- Job: hinge one of four parallel links to the carriage of a vacuum gate valve. The links lift the gate on to its seat, each swinging between 36° and 5° at every closing.
- Carriage: its rim is 12.7 mm thick and 36.5 mm wide, from the window's face (datum) to its outer edge. A reamed 5 mm hole runs right through, 5.6 mm from the drive-side face.
- Link: 304 stainless steel, 4.76 mm thick with a 5.03 mm eye, in a 5.1 mm slot centred 22 mm from the datum. The eye runs on the pin in perfluorinated grease.
- Load: the shut gate bears 4.1 kN, so 4.1 / 4 = 1.03 kN a link.
- Room: the window is 104 mm across. The body's edge bar lies 9.8 mm beyond the rim. Nothing may stand out of the carriage's thickness.
- Vacuum to 1e-8 mbar, baked at 150 °C; worn particles spoil the customer's product.
- Links must come off without a press.
- 1,200 a year.

Wear decides more here than strength. The link loads the pin in two shear planes, 1,030 N / (2 x 19.3 mm²) = 27 MPa, but its eye rubs through 31° at each closing. The pin is therefore turned from 17-4PH, aged to 44 HRC and ground. It still needs the grease, for dry stainless steel galls on stainless steel and sheds particles.

The shank is 4.96 mm, which leaves 0.04 mm of play in the carriage and 0.07 mm in the eye. It slides in by hand from the window, where 104 mm is ample for a pin 40.6 mm long.

A 9 mm head, 1.5 mm thick, stops it at the window's face. With the axis 5.6 mm from the nearer face of the carriage, the head stays within the plate. At the other end a 0.75 mm groove with a 4 mm root takes a spring clip. The groove starts 36.8 mm from the head, so the pin has 0.3 mm of end play over the 36.5 mm rim. The tip stands 2.6 mm past the rim, 7.2 mm short of the edge bar.

The model, in OpenSCAD:

```openscad
// Link pin.

$fn = 96;

PIN_D = 5;
CARRIAGE_Y = 88.5;
WINDOW_Y = 52;

PIN_GRIP = CARRIAGE_Y - WINDOW_Y + 0.3;
PIN_OUTSIDE = [
    [8, -1.5],
    [9, -1],
    [9, 0],
    [PIN_D - 0.04, 0],
    [PIN_D - 0.04, PIN_GRIP + 1.8],
    [PIN_D - 0.6, PIN_GRIP + 2.3]
];
PIN_GROOVE = [4, PIN_GRIP + 0.375, 0.75];  // root diameter, middle z, width

// The half section of a turned piece, from its [diameter, z] points.
module section(outside) {
    polygon([
        [0, outside[0][1]],
        for (p = outside) [p[0] / 2, p[1]],
        [0, outside[len(outside) - 1][1]]
    ]);
}

// The section of a square groove, between two diameters.
module groove(root, z, width, mouth) {
    translate([root / 2, z - width / 2])
        square([(mouth - root) / 2, width]);
}

rotate_extrude()
    difference() {
        section(PIN_OUTSIDE);
        groove(PIN_GROOVE[0], PIN_GROOVE[1], PIN_GROOVE[2], PIN_D);
    }
```
